Our robot's four dampers meet at one free-turning lever, which evens out the wheel loads. Please design that lever.

It turns about a vertical axis, which is the datum, on a bearing hub with a 16.05 mm press seat. The dampers lie level, lengthwise to the robot, in two lines 123 mm to the left and right of the axis. In each line one damper comes from the front and one from the rear. Their M3 mounting posts, 9 mm across, stand 10 mm before and behind the cross line through the axis. The front dampers hang below the lever and the rear ones lie above it, with their middles 15 mm from its faces.

At ride height each damper pushes with 21 N. With one axle at its stop, both of that axle's dampers push the same way with about 290 N each. Dust and splashes get in. Two a year.

Two equal arms on a hub are a flat shape, so I cut it by laser from 6 mm aluminium 6061 and ream only the hub's seat to 16 mm, which gives 0.05 mm of press.

With an axle at its stop, each arm bends with 290 N x 123 mm = 35.7 N m. The weakest section is across the hub's hole. There the lever is 28 mm wide, which leaves 638 mm³ and 56 MPa. The bending fades toward the tips, so the arms taper to 12 mm.

At that width twist has already taken over, so I go no narrower. The dampers' line is 18 mm from the plate's middle, so each twists its arm with 5.3 N m, about 50 MPa of shear in a 12 x 6 mm section. That counts like 87 MPa of tension, more than the 56 MPa at the hub's hole, but still under a third of the 275 MPa at which 6061-T6 yields.

Each tip ends in a pad 32 x 14 mm with two tapped M3 holes, 20 mm apart. That leaves room for both posts. The holes are tapped through, so a post can stand on either face.

The model, in CadQuery:

```python
"""Balancer."""

from math import acos, cos, sin
import cadquery as cq

LEAD = 0.4  # lead-in of bores and shaft ends
PLATE = 6
ROCKER_SEAT = 16
ROCKER_DAMPER = (75, 123)
BALANCER_PIN = 10


reach = ROCKER_DAMPER[1]

# Tangents between the hub circle and the smaller circle at each end
hub, tip = 14, 6
spread = acos((hub - tip) / reach)
x0, y0 = hub * sin(spread), hub * cos(spread)
x1, y1 = tip * sin(spread), reach + tip * cos(spread)

arms = (
    cq.Workplane("XY")
    .moveTo(x0, -y0)
    .threePointArc((hub, 0), (x0, y0))
    .lineTo(x1, y1)
    .lineTo(-x1, y1)
    .lineTo(-x0, y0)
    .threePointArc((-hub, 0), (-x0, -y0))
    .lineTo(-x1, -y1)
    .lineTo(x1, -y1)
    .close()
    .extrude(PLATE)
)

pads = (
    cq.Workplane("XY")
    .pushPoints([(0, -reach), (0, reach)])
    .rect(2 * (BALANCER_PIN + 6), 14)
    .extrude(PLATE)
    .edges("|Z")
    .fillet(5)
)

balancer = (
    arms.union(pads)
    .faces(">Z")
    .workplane(origin=(0, 0, PLATE))
    .rarray(2 * BALANCER_PIN, 2 * reach, 2, 2)
    .hole(3)
    .faces(">Z")
    .workplane(origin=(0, 0, PLATE))
    .cskHole(ROCKER_SEAT, ROCKER_SEAT + 2 * LEAD, 90)
)

result = balancer
```
